This body carries 7 kN from a greased 16 x 5 right-hand ball screw into a housing with a 28 H7 bore, a 38 mm high flange slot and M4 threads on a 38 circle, 30° either side of the flange's long axis; 5,000 a year. From the housing face, with angles from that axis seen from the front, 3.175 balls run on a 16.6 circle in three single-turn rings, whose half-round return inserts (12.9 diameter, 8.9 wide, centred 6 off the axis) lie 11.42 behind at 332°, 4.75 behind at 92° and 1.92 ahead at 212°. An M5 grease fitting arrives at 0°, and end caps sit 17 behind (24.2 circle, peg at 242°) and 7.5 ahead (28.6 across, 25 circle, peg at 302°), each with a 1.5 peg and four M1.6 screws, 45° either side of the peg and opposite.

The balls need a hard track and the small threads a tough core, so I take 16MnCr5, turned from a slug and case-hardened round the bore. The raceway, two 1.65 mm arcs touching the ball at 45°, runs right through for threading passes.

A Woodruff cutter that passes the 17.2 mm bore mills the insert pockets, 13 mm in diameter and 9 mm wide. They leave 1.5 mm of wall, or 1.2 mm at the grinding relief. There about 250 mm² of steel carries the thrust: 7,000 / 250 = 28 MPa.

The flange is 46 mm across, so 7 mm bolt heads sit inside its rim, and its flats are 34.5 mm apart for the slot. Its 7 mm thickness leaves 1 mm on each side of the M5 port. A 30 mm collar seats the front cap and clears the bolt heads by 0.5 mm.

CAD program (build123d, mm):

```python
"""Nut body. z = 0 is the middle of its length, and x the flange's long axis."""

from math import cos, pi, radians, sin, tan
from build123d import *

LEAD = 5
BALL_D, BALL_CIRCLE = 3.175, 16.6
ARCH_R, CONTACT, BALL_GAP = 1.65, 45, 0.008  # gothic arch of 0.52 ball diameters, as on its screw; the axial play is set by the choice of ball size
CIRCUITS = 3
BORE_D, BORE_CHAMFER = 17.2, 0.4
RETURN_AT, RETURN_SPAN, LIFT = 92, 72, 1.35  # the middle circuit's return; the caps are clocked with the outer two
STAGGER = 360 / CIRCUITS  # the returns are spread evenly round the bore, so that the balls' side forces cancel
CIRCUIT_STEP = LEAD * (1 + STAGGER / 360)
RACEWAY_AT = RETURN_AT - 180  # where the raceway passes z = 0
MOUTH_AT = 43  # from a return's middle to where the loaded track meets the deflector
LEAD_IN, LEAD_IN_AT, LEAD_IN_D = 0.22, 38, 8  # there a 45 degree cutter flares both flanks, flush with the return channel
BODY_D = 28 - 0.014  # the middle of g6
BODY_L, BODY_CHAMFER = 24.5, 0.2
FLANGE_D, FLANGE_T, FLATS, CHAMFER = 46, 7, 34.5, 0.4
COLLAR_D, COLLAR_H = 30, 0.5
BOLT_CIRCLE, BOLT_HOLE, BOLT_ANGLE = 38, 4.5, 30
RELIEF_W, RELIEF_D = 1.5, 27.4  # for the grinding wheel
POCKET_D, POCKET_AT, POCKET_W = 13, 6, 9  # a Woodruff seat in the bore for each deflector
PORT_D, PORT_CORE, PORT_THREAD, PORT_DEPTH = 5, 4.2, 7, 8.5  # grease port M5 in the far rim, which is too thin for M6
SPOT_D, SPOT_DEPTH, DUCT_D = 12, 0.3, 1.2  # the port's sealing face and its duct
END = BODY_L / 2
FACE = END - COLLAR_H
SEAT = FACE - FLANGE_T
PORT_X, PORT_Z = FLANGE_D / 2 - SPOT_DEPTH, FACE - FLANGE_T / 2
DUCT_Z = LEAD * (2 - RETURN_AT / 360)  # midway between two grooves
FRONT_SCREWS = 25
REAR_SCREWS = 24.2
PEG_AT = 90
PEG_HOLE = 1.6
PEG_DEPTH = 2
SCREW_M = 1.6
TAP_CORE, TAP_DEPTH, CORE_DEPTH = 1.25, 4.1, 5.2
UPWARD = (Align.CENTER, Align.CENTER, Align.MIN)


def polar(r, angle, z=0):
    return Vector(r * cos(radians(angle)), r * sin(radians(angle)), z)


def bolt_places():
    return [polar(BOLT_CIRCLE / 2, end + side * BOLT_ANGLE) for end in (0, 180) for side in (-1, 1)]


def screw_places(circle):
    return [polar(circle / 2, 45 + 90 * k) for k in range(4)]


def circuit_places():
    """From rear to front: x points to the middle of each circuit's return."""
    return [Pos(Z=k * CIRCUIT_STEP) * Rot(Z=RETURN_AT + k * STAGGER) for k in (-1, 0, 1)]


def end_places():
    """The front and the rear cap's place: z points outward, and x to the nearest return."""
    return [Rot(Z=RETURN_AT) * Rot(X=flip) * Rot(Z=STAGGER) * Pos(Z=END) for flip in (0, 180)]


def drill_point(d):
    return d / 2 / tan(radians(59))


def drilled(d, depth):
    """A blind hole from z = 0 downward, with the drill's point."""
    with BuildPart() as hole:
        with BuildSketch(Plane.XZ):
            Polygon((0, 0), (0, -depth - drill_point(d)), (d / 2, -depth), (d / 2, 0), align=None)
        revolve(axis=Axis.Z)
    return hole.part


def one_turn(section):
    """A section in the XZ plane, swept through one lead."""
    return Solid.sweep(section.face(), Edge.make_helix(LEAD, LEAD, BALL_CIRCLE / 2), is_frenet=True)


def arch_centre():
    """Radius and axial offset of the centres of the raceway's two arcs."""
    offset = ARCH_R - BALL_D / 2 - BALL_GAP
    return BALL_CIRCLE / 2 - offset * cos(radians(CONTACT)), offset * sin(radians(CONTACT))


def circuit_point(angle):
    """A ball's centre, by its angle from the return's middle. In the return it goes up the flank, over the crest, and one lead back."""
    angle = (angle + 180) % 360 - 180
    swing = sin(pi * max(-0.5, min(angle / RETURN_SPAN, 0.5)))
    return polar(BALL_CIRCLE / 2 + LIFT * (1 - swing**4), angle, LEAD * (angle / 360 - swing / 2))


def lead_in_centres():
    """Where the cutter stands at each end of each loaded track."""
    out = BALL_CIRCLE / 2 + (BALL_D / 2 + LEAD_IN) / cos(radians(CONTACT)) - LEAD_IN_D / 2
    return [(place * Pos(polar(out, side * LEAD_IN_AT, circuit_point(side * MOUTH_AT).Z))).position for place in circuit_places() for side in (-1, 1)]


r, shift = arch_centre()
with BuildSketch(Plane.XZ) as arch:
    with Locations((r, shift)):
        Circle(ARCH_R)
    with Locations((r, -shift)):
        Circle(ARCH_R, mode=Mode.INTERSECT)
raceway = one_turn(arch.sketch).rotate(Axis.Z, RACEWAY_AT)
with BuildPart() as body:
    # flange
    with BuildSketch(Plane.XY.offset(SEAT)):
        Circle(FLANGE_D / 2)
        Rectangle(FLANGE_D, FLATS, mode=Mode.INTERSECT)
        with Locations(bolt_places()):
            Circle(BOLT_HOLE / 2, mode=Mode.SUBTRACT)
    extrude(amount=FLANGE_T)
    chamfer([e for face in body.faces().filter_by(Plane.XY) for e in face.edges()], CHAMFER)
    # barrel with its relief, and the collar under the front cap
    with BuildSketch(Plane.XZ):
        Polygon((0, -END), (BODY_D / 2 - BODY_CHAMFER, -END), (BODY_D / 2, BODY_CHAMFER - END), (BODY_D / 2, SEAT - RELIEF_W),
                (RELIEF_D / 2, SEAT - RELIEF_W), (RELIEF_D / 2, SEAT), (COLLAR_D / 2, FACE), (COLLAR_D / 2, END - BODY_CHAMFER),
                (COLLAR_D / 2 - BODY_CHAMFER, END), (0, END), align=None)
    revolve(axis=Axis.Z)
    # bore, raceway, deflector pockets and lead-ins
    Hole(BORE_D / 2)
    chamfer(body.edges().filter_by(GeomType.CIRCLE).filter_by(lambda e: abs(e.radius - BORE_D / 2) < 0.01), BORE_CHAMFER)
    for k in range(-3, 3):
        add(Pos(Z=k * LEAD) * raceway, mode=Mode.SUBTRACT)
    with Locations([place * Pos(X=POCKET_AT) for place in circuit_places()]):
        Cylinder(POCKET_D / 2, POCKET_W, mode=Mode.SUBTRACT)
    with Locations([Pos(centre) * Rot(X=flip) for centre in lead_in_centres() for flip in (0, 180)]):
        Cone(LEAD_IN_D / 2, 0, LEAD_IN_D / 2, align=UPWARD, mode=Mode.SUBTRACT)
    # tapped holes and peg hole for each cap
    for end, circle in zip(end_places(), (FRONT_SCREWS, REAR_SCREWS)):
        with Locations([end * Pos(p) for p in screw_places(circle)]):
            add(drilled(TAP_CORE, CORE_DEPTH), mode=Mode.SUBTRACT)
            Hole(SCREW_M / 2, TAP_DEPTH)
        with Locations(end * Pos(polar(circle / 2, PEG_AT))):
            add(drilled(PEG_HOLE, PEG_DEPTH), mode=Mode.SUBTRACT)
    # spot-faced grease port; its duct opens on the land between two grooves
    with Locations(Plane((PORT_X, 0, PORT_Z), z_dir=(1, 0, 0))):
        Cylinder(SPOT_D / 2, 1, align=UPWARD, mode=Mode.SUBTRACT)
        Hole(PORT_CORE / 2, PORT_DEPTH)
        Hole(PORT_D / 2, PORT_THREAD)
    with Locations(Plane((PORT_X, 0, DUCT_Z), z_dir=(1, 0, 0))):
        Hole(DUCT_D / 2, PORT_X)

result = body.part
```
